The forearm of an outdoor robot joins elbow to wrist and houses the wrist's drive, driver board and the cables from the elbow's centre; 40 are needed a year. From the elbow's axis and output face (x away from the wrist, y up, z along the axis), the elbow output has a 45 mm pilot, eight M4 on 34 mm and two dowels. The wrist's axis is at x −280 and its output face at z 50, with a 50 mm reducer body, eight M3 on 56 mm and a motor mount 46 mm nearer the elbow. A board (64 × 44 mm holes) sits at x −100, a camera mast at z 38 (M4 at x ±22, y ±19), and a tool bracket at y 37 (M5 at x 29 and −17, z 2 and 28). Two M4 eye bolts stand on the top face at x −87 and −215, z 28, and the cable of the bracket's camera enters there through an 8 mm bush at x 10, z 15. The wrist brings 40 N m to the elbow; the tool recoils with 1,000 N, 126 mm above the axis.

I mill the forearm from one bar of 6061-T6, inside first, as a trough 359 mm long, 74 high and 46 wide. One piece keeps the two joint axes parallel, and at 40 a year a casting tool wouldn't pay.

The walls are 2.5 mm. In bending, the trough's section modulus is about 9,400 mm³, so 40 N m gives only some 4 MPa. The floor thickens to 7 mm at the wrist, where the reducer and motor mount need threads.

The elbow end stays a thick block, bored out for the reducer's output, the cables and the screws. That gives the tool bracket's M5 threads, each about 9 mm deep, solid metal to pull on under recoil.

Cables enter through the elbow's centre and leave by a slot into the trough. The open side has a stepped rim for a gasket and cover, and the cover's screw bosses blend into the walls with radii that a cutter can follow.

The part in build123d (millimetres):

```python
"""Forearm. The origin is on the elbow's axis, and the elbow's output face lies at z = -60: add 60 to a z here to get the brief's."""

import math
from typing import NamedTuple
from build123d import *

UP = (0, 0, 1)
DOWN = (0, 0, -1)
RIGHT = (1, 0, 0)
LEFT = (-1, 0, 0)
BACK = (0, 1, 0)
BOTH = (-1, 1)
CUT = Mode.SUBTRACT
PITCH = {2.5: 0.45, 3: 0.5, 4: 0.7, 5: 0.8, 6: 1, 8: 1.25, 12: 1.5}  # ISO 261; M12 is fine
CLEARANCE = {2.5: 2.9, 3: 3.4, 4: 4.5, 5: 5.5, 6: 6.6}  # ISO 273, medium
SUNK_HEAD = 2.24  # ISO 10642: head diameter over thread diameter
LEAD_IN = 0.5
DOWEL_SLIP = 4.05
WASHER = 1
GASKET = 1
SEAL_LAND = 1.5
CABLE_HOLE = 8.1


def frame(origin, z=UP, x=None):
    return Plane(origin, x_dir=x, z_dir=z).location


def polar(radius, angle):
    return radius * math.cos(math.radians(angle)), radius * math.sin(math.radians(angle))


def spots(normal, points):
    return [frame(point, normal) for point in points]


def circle_of(count, diameter, z, normal=UP, start=0):
    return spots(normal, [(*polar(diameter / 2, start + 360 * k / count), z) for k in range(count)])


def corners_of(x, y, z, normal=UP):
    return spots(normal, [(i * x, j * y, z) for i in BOTH for j in BOTH])


class Screws(NamedTuple):
    """A pattern of equal screws. Each place lies on the work and looks away from it; grip is the length that passes the work freely."""
    head: str
    m: float
    length: float
    grip: float
    places: list
    washer: str = ""

    @property
    def lift(self):
        return WASHER if self.washer else 0

    def at(self, *frames):
        return self._replace(places=[f * p for f in frames for p in self.places])

    def seen_from(self, piece_frame):
        return self.at(piece_frame.inverse())


BOARD = 1.6
DRIVER_HOLES = [(x, y) for x in (-32, 32) for y in (-22, 22)]


class Reducer(NamedTuple):
    """A hollow strain wave unit, whose flange is the circular spline of a standard gear set. Its output face lies on z = 0, and its motor toward +x"""
    name: str
    size: int
    flange: float
    thick: float
    circle: float
    count: int
    body: float
    seat: float
    output: float
    output_circle: float
    output_m: float
    output_count: int
    pinned: bool = False

    @property
    def back(self):
        return self.seat - REDUCER_FLANGE

    @property
    def land(self):
        return self.back + self.thick

    @property
    def cup(self):
        return round(2.54 * self.size, 1)

    @property
    def apex(self):
        return self.seat - MOTOR_HEIGHT

    @property
    def dowels(self):
        return [(s * self.output_circle / 2, 0) for s in BOTH if self.pinned]


SIZE_20 = Reducer("Size 20 reducer", 20, 70, 11, 64, 16, 58, -30, 45, 34, 4, 8, pinned=True)  # takes the recoil of a tool in the ring bracket
SIZE_17 = Reducer("Size 17 reducer", 17, 62, 8, 56, 8, 50, -19, 38, 28, 4, 6)
REDUCER_FLANGE, OUTPUT_WALL, MOTOR_HEIGHT, MOTOR_FACE, MOUNT = 8, 6, 20.5, 50, 8
MOUNT_DOWELS = [(MOTOR_FACE - MOUNT / 2, s * 17) for s in BOTH]
MOUNT_DOWEL_SLIP = 3.05
TUBE_D = 14
READER_R = 26.7
FOREARM = 280
WRIST_R = 37
WALL = 2.5
ROOM_R = 8.5
BOSS_R = 4.5
ELBOW_OUTPUT = -60
WRIST_OUTPUT = -10
FOREARM_LEFT, FOREARM_SEAM, FOREARM_RIGHT, FOREARM_HEEL, FOREARM_HATCH = -68, -65.5, -22, 42, -32
FOREARM_BOARD = -100
BOARD_BOSS = 5.2
FOREARM_BOSS_X, EYE_THREAD = (-87, -151, -215, -255), 6
EYE_X, EYE_BOSS = FOREARM_BOSS_X[::2], 0.6  # these bosses stand further in, so that the eye bolts' holes stay blind
EYE_BOLTS = [(x, WRIST_R, -32) for x in EYE_X]
MAST_FLOOR = FOREARM_RIGHT + WALL
RING_DEPTH = 26
RING_FOOT, RING_HEEL, RING_TOE = 8, -RING_DEPTH - 16, 18  # the screws in the toe hold it down against a tool's recoil
HULL = Location()
WRIST_UNIT = Pos(-FOREARM, 0, WRIST_OUTPUT)  # in the forearm
RING_SEAT = frame((-6, WRIST_R, (FOREARM_LEFT + FOREARM_RIGHT) / 2), LEFT, UP)
FOREARM_SEAT = frame((FOREARM_BOARD, 0, FOREARM_RIGHT - WALL - BOARD_BOSS), DOWN, LEFT)


def board_screws(holes, length=6):
    return Screws("Button", 3, length, BOARD, spots(UP, [(x, y, BOARD) for x, y in holes]))


def flange_screws(unit):
    """Evenly spaced, less any that would lie under the encoder's reader; at the wrist all eight stay."""
    places = [at for at in circle_of(unit.count, unit.circle, unit.back, DOWN, 22.5) if math.dist((at.position.X, at.position.Y), (0, READER_R)) > 8]
    return Screws("Cap", 3, 20 if unit.thick > REDUCER_FLANGE else 14, unit.thick, places)


def output_screws(unit):
    return Screws("Cap", unit.output_m, 14, OUTPUT_WALL, circle_of(unit.output_count, unit.output_circle, OUTPUT_WALL, UP, 180 / unit.output_count))


def mount_screws(unit):
    return Screws("Cap", 4, 14, 9, spots(DOWN, [(MOTOR_FACE - MOUNT / 2, s * 24, unit.seat - 9) for s in BOTH]))


FOREARM_BOSSES = [(x, s * (WRIST_R - 5)) for s in BOTH for x in FOREARM_BOSS_X]
FOREARM_COVER_SCREWS = Screws("Sunk", 3, 8, WALL, spots(DOWN, [(x, y, FOREARM_LEFT) for x, y in FOREARM_BOSSES]))
RING_SCREWS = Screws("Button", 5, 16, RING_FOOT, spots(BACK, [(s * 13, RING_FOOT, z) for s in BOTH for z in (RING_HEEL + 7, RING_TOE - 7)]))
MAST_FOOT_SCREWS = Screws("Button", 4, 10, WALL, corners_of(22, 19, MAST_FLOOR))


def block(x, y, z, radius=0, mode=Mode.ADD, on=HULL):
    """A block between the given limits; radius rounds the corners that run along z."""
    with BuildSketch(Plane(on * Pos(sum(x) / 2, sum(y) / 2, min(z)))) as plan:
        if radius:
            RectangleRounded(abs(x[1] - x[0]), abs(y[1] - y[0]), radius)
        else:
            Rectangle(abs(x[1] - x[0]), abs(y[1] - y[0]))
    extrude(plan.sketch, amount=abs(z[1] - z[0]), mode=mode)


def about(half, middle=0):
    return middle - half, middle + half


def layer(sketch, z0, z1, mode=Mode.ADD, on=HULL):
    extrude(on * Pos(0, 0, min(z0, z1)) * sketch, amount=abs(z1 - z0), dir=Plane(on).z_dir, mode=mode)


def boss(d, z0, z1, points=((0, 0),), on=HULL, mode=Mode.ADD):
    with Locations(*[on * Pos(x, y, (z0 + z1) / 2) for x, y in points]):
        Cylinder(d / 2, abs(z1 - z0), mode=mode)


def bore(d, z0, z1, points=((0, 0),), on=HULL):
    boss(d, z0, z1, points, on, CUT)


def seat_bore(d, mouth, floor, points=((0, 0),), on=HULL):
    """A fitting bore with a lead-in at its mouth."""
    bore(d, mouth, floor, points, on)
    with Locations(*[on * frame((x, y, mouth), UP if floor > mouth else DOWN, RIGHT) for x, y in points]):
        Cone(d / 2 + LEAD_IN, d / 2, LEAD_IN, align=(Align.CENTER, Align.CENTER, Align.MIN), mode=CUT)


def pass_holes(*patterns, counterbore=0, beyond=0):
    below = (Align.CENTER, Align.CENTER, Align.MAX)
    for screws in patterns:
        hole, head = CLEARANCE[screws.m] / 2, SUNK_HEAD * screws.m / 2
        with Locations(*screws.places):
            Cylinder(hole, screws.grip + beyond, align=below, mode=CUT)
            if screws.head == "Sunk":
                Cone(hole, head, head - hole, align=below, mode=CUT)
            if counterbore:
                Cylinder(screws.m + (screws.lift or 0.25), counterbore, align=(Align.CENTER, Align.CENTER, Align.MIN), mode=CUT)


def thread_depth(screws):
    return screws.length - screws.grip - screws.lift + 1.6 * PITCH[screws.m]


def tapped_holes(*patterns, through=0):
    """Threads with the tap drill's run-out under them, or right through a wall of the given thickness."""
    below = (Align.CENTER, Align.CENTER, Align.MAX)
    for screws in patterns:
        with Locations(*[place * Pos(0, 0, -screws.grip) for place in screws.places]):
            Cylinder(screws.m / 2, through or thread_depth(screws), align=below, mode=CUT)
            if not through:
                Cylinder((screws.m - PITCH[screws.m]) / 2, thread_depth(screws) + 1.6 * PITCH[screws.m], align=below, mode=CUT)


def outline(points, radius=0):
    """A polygon; a third number at a corner is its own radius."""
    turn = sum(a[0] * b[1] - a[1] * b[0] for a, b in zip(points, points[1:] + points[:1]))
    with BuildSketch() as plan:
        Polygon(*[p[:2] for p in (points if turn > 0 else points[::-1])], align=None)
        for x, y, *own in points:
            if r := (own or [radius])[0]:
                fillet(plan.vertices().sort_by_distance((x, y, 0))[0], r)
    return plan.sketch


def room(inside, bosses):
    """The hollow of a link: its inner outline, less the screw bosses, which blend into the wall."""
    wall = inside.wire()
    with BuildSketch() as plan:
        add(inside)
        for x, y in bosses:
            outward = wall.closest_points((x, y, 0))[0] - Vector(x, y)
            with Locations(Pos(x, y) * Rot(0, 0, math.degrees(math.atan2(outward.Y, outward.X)))):
                Circle(BOSS_R, mode=CUT)
            fillet(plan.vertices().sort_by_distance((x, y, 0))[:2], ROOM_R)
    return plan.sketch


def grown(sketch, by):
    with BuildSketch() as plan:
        add(sketch)
        offset(amount=by)
    return plan.sketch


def seal_rebate(hollow, rim, inward, on=HULL):
    """The cover seats on the rim, and squeezes its gasket by a third in this step"""
    layer(grown(hollow, SEAL_LAND), rim, rim + inward * GASKET, CUT, on)


def reducer_seat(unit, on, through=0):
    """The pilot, land and threads for a reducer, and the threads and dowel holes for its motor's mount."""
    if unit.land > unit.seat:
        bore(unit.flange + 0.4, unit.seat, unit.land, on=on)
    seat_bore(unit.body, unit.land, 0, on=on)
    bore(MOUNT_DOWEL_SLIP, unit.seat, unit.seat + 4.5, MOUNT_DOWELS, on)
    tapped_holes(flange_screws(unit).at(on), mount_screws(unit).at(on), through=through)


def board_bosses(seat, holes=DRIVER_HOLES):
    boss(7, -BOARD_BOSS, 0, holes, seat)
    tapped_holes(board_screws(holes).at(seat))


def output_seat(unit, on, depth):
    """The recess and pilot that take a reducer's output, with its screw holes and cable way."""
    bore(unit.body + 2, -depth, -1.5, on=on)
    seat_bore(unit.output, -1.5, 0, on=on)
    bore(TUBE_D + 0.5, 0, OUTPUT_WALL, on=on)
    if unit.pinned:
        bore(DOWEL_SLIP, 0, OUTPUT_WALL, unit.dowels, on)
    pass_holes(output_screws(unit).at(on))


def between(sketch, x0, x1):
    """That part of a link's hollow, with corners that a cutter leaves."""
    with BuildSketch() as plan:
        add(sketch)
        with Locations(((x0 + x1) / 2, 0)):
            Rectangle(x1 - x0, 200, mode=Mode.INTERSECT)
        fillet([v for v in plan.vertices() if min(abs(v.X - x0), abs(v.X - x1)) < 0.01], ROOM_R - 2)
    return plan.sketch


def round_ended(radius, centre, square_end, corner):
    """A link's outline with a round end toward -x and a square one toward +x."""
    with BuildSketch() as plan:
        add(outline([(centre, -radius), (square_end, -radius, corner), (square_end, radius, corner), (centre, radius)]))
        with Locations((centre, 0)):
            Circle(radius)
    return plan.sketch


def forearm_room():
    bosses = [(x, y - EYE_BOSS * (y > 0 and x in EYE_X)) for x, y in FOREARM_BOSSES]
    return room(round_ended(WRIST_R - WALL, -FOREARM, FOREARM_HATCH - 4, ROOM_R), bosses)


hollow = forearm_room()
with BuildPart() as arm:
    layer(round_ended(WRIST_R, -FOREARM, FOREARM_HEEL, 6), FOREARM_LEFT, FOREARM_RIGHT)
    block((-FOREARM - 50, FOREARM_HATCH + 0.3), about(50), (FOREARM_LEFT, FOREARM_SEAM), mode=CUT)
    layer(hollow, FOREARM_SEAM, WRIST_OUTPUT + SIZE_17.seat, CUT)
    layer(between(hollow, -190, 0), FOREARM_SEAM, FOREARM_RIGHT - WALL, CUT)
    seal_rebate(hollow, FOREARM_SEAM, 1)
    bore(48, ELBOW_OUTPUT + OUTPUT_WALL, FOREARM_RIGHT)
    block((-48, FOREARM_HEEL - 4), about(13), (ELBOW_OUTPUT + OUTPUT_WALL, FOREARM_RIGHT), 6.5, CUT)  # cable way
    block(about(16), about(27), (ELBOW_OUTPUT + OUTPUT_WALL, FOREARM_RIGHT), 6.5, CUT)
    output_seat(SIZE_20, Pos(0, 0, ELBOW_OUTPUT), ELBOW_OUTPUT - FOREARM_LEFT)
    reducer_seat(SIZE_17, WRIST_UNIT, through=7)
    board_bosses(FOREARM_SEAT)
    bore(CABLE_HOLE, -20, 0, on=RING_SEAT * frame((0, 0, -16), BACK))
    tapped_holes(FOREARM_COVER_SCREWS, MAST_FOOT_SCREWS, RING_SCREWS.at(RING_SEAT), Screws("Eye", 4, EYE_THREAD, 0, spots(BACK, EYE_BOLTS)))

result = arm.part
```
